On a vertical slide, a screwdriver floats upward by 12 mm against two springs. This part is what the springs push against, and the stop at both ends of the float.

Datum: the slide's front face, on its centre line, at the level of the springs' upper ends. The springs stand at ±30, 17 ahead of the face, 8 mm outside and 6.4 inside. Through each runs a 6 mm sleeve that must slide freely upward through the part. At rest a 9 mm washer on each sleeve hangs on the part's top, 10 up. At full float a tongue 32 wide strikes the underside in the middle, 17 ahead.

The slide is 84 wide and has 4.5 mm holes at ±16, 5 up. From 10 up, a rib stands 6 out from its front face, from 21 left to 24 right of the centre line. Spring force is 26 N at most, but if the head is driven onto the work the tongue pushes with 240 N. 300 a year.

The 240 N stall load sizes this bar. The springs add their 26 N, and all of it acts 17 mm ahead of the slide, so it tips the bar with 4.5 N·m. Two M4 screws from behind resist at half the bar's height, 5 mm: about 450 N each, within an M4's preload.

The bar is 74 wide, 24 deep and 10 high, milled from 6061-T6 in two set-ups and anodised. The height puts its top where the washers hang. Its depth carries it 7 mm beyond the springs' centres, and the width does the same at each side. The front corners are rounded to 4 mm.

The sleeve holes are 6.6 mm, so the 6 mm sleeves pass with 0.3 a side. A larger hole would cost the spring its seat: between 6.6 and 8 mm only 0.7 mm of metal is left under the wire. The M4 threads are 10 deep.

The part in build123d (millimetres):

```python
"""Spring bar. Y points up and Z forward; the brief's datum is the point (0, 107, 21)."""

from collections import namedtuple
from build123d import *

CUT = Mode.SUBTRACT
UP = (0, 0, 1)
RIGHT = (1, 0, 0)
BACK = (0, 1, 0)


def both(size, middle=0):
    return middle - size, middle + size


def grid(xs, ys, zs=0):
    """Every combination of the given coordinates."""
    xs, ys, zs = (v if isinstance(v, (tuple, list, range)) else [v] for v in (xs, ys, zs))
    return [(x, y, z) for x in xs for y in ys for z in zs]


PITCH = {3: 0.5, 4: 0.7, 5: 0.8, 6: 1, 8: 1.25}
CORE = {3: 2.5, 4: 3.3, 5: 4.2, 6: 5, 8: 6.8}
CLEAR = {3: 3.4, 4: 4.5, 5: 5.5, 6: 6.6, 8: 9}
COUNTERBORE = {3: 6.2, 4: 7.8, 5: 9.5, 6: 11}
Guide = namedtuple("Guide", "w h pitch sink block_w block_l block_h under holes thread")
MGN12 = Guide(12, 8, 25, 4.5, 27, 45.4, 13, 3, (20, 20), 3.5)
CARRIAGE_Z = (13, 21)
FLOAT_Z = CARRIAGE_Z[1] + MGN12.block_h
PLATE_T = 8
SPRING_BAR_Y = (107, 117)
SPRING_BAR_SCREWS = both(16)
SPRINGS_X = both(30)
SLEEVE_D = 6


def span(size):
    """A pair of limits, or a width about zero."""
    return sorted(size) if isinstance(size, (tuple, list)) else both(size / 2)


def facing(at, way):
    return Location(Plane(origin=at, z_dir=way))


def rods(points, way, d, length, mode=Mode.ADD):
    with Locations(*(facing(p, way) for p in points)):
        Cylinder(d / 2, length, align=(Align.CENTER, Align.CENTER, Align.MIN), mode=mode)


def holes(points, way, d, depth):
    rods(points, way, d, depth, CUT)


def outline(plane, corners):
    """A sketch through corners (a, b) or (a, b, radius)."""
    with BuildSketch(plane) as sketch:
        Polygon(*(c[:2] for c in corners), align=None)
        for a, b, r in (c for c in corners if len(c) > 2 and c[2]):
            fillet(sketch.vertices().sort_by_distance((a, b, 0))[0], r)
    return sketch.sketch


def symmetric(half):
    return half + [(-c[0], *c[1:]) for c in reversed(half)]


def prism(axis, corners, length, mode=Mode.ADD):
    """An outline extruded along X (drawn in y, z), Y (x, z) or Z (x, y)."""
    low, high = span(length)
    plane, way = {"X": (Plane.YZ.offset(low), RIGHT), "Y": (Plane.XZ.offset(-low), BACK), "Z": (Plane.XY.offset(low), UP)}[axis]
    extrude(outline(plane, corners), high - low, dir=way, mode=mode)


def turned(corners, mode=Mode.ADD):
    """A half section (radius, z) revolved about Z."""
    revolve(outline(Plane.XZ, corners), Axis.Z, mode=mode)


def blind(points, way, d, depth, core, beyond):
    """Holes finished to d, in a drilled hole that runs on and ends in the drill's point."""
    with BuildPart(mode=Mode.PRIVATE) as hole:
        turned([(0, 0), (d / 2, 0), (d / 2, depth), (core / 2, depth), (core / 2, depth + beyond), (0, depth + beyond + 0.3 * core)])
    with Locations(*(facing(p, way) for p in points)):
        add(hole.part, mode=CUT)


def tapped(points, way, size, depth):
    blind(points, way, size, depth, CORE[size], 3 * PITCH[size])


def screw_holes(points, way, size, depth, sink=0):
    holes(points, way, CLEAR[size], depth)
    if sink:
        holes(points, way, COUNTERBORE[size], sink)


springs_z = FLOAT_Z + PLATE_T / 2
with BuildPart() as part:
    prism("Y", symmetric([(SPRINGS_X[1] + 7, CARRIAGE_Z[1]), (SPRINGS_X[1] + 7, springs_z + 7, 4)]), SPRING_BAR_Y)
    screw_holes(grid(SPRINGS_X, SPRING_BAR_Y[0], springs_z), BACK, SLEEVE_D, SPRING_BAR_Y[1] - SPRING_BAR_Y[0])
    tapped(grid(SPRING_BAR_SCREWS, sum(SPRING_BAR_Y) / 2, CARRIAGE_Z[1]), UP, 4, 10)

result = part.part
```
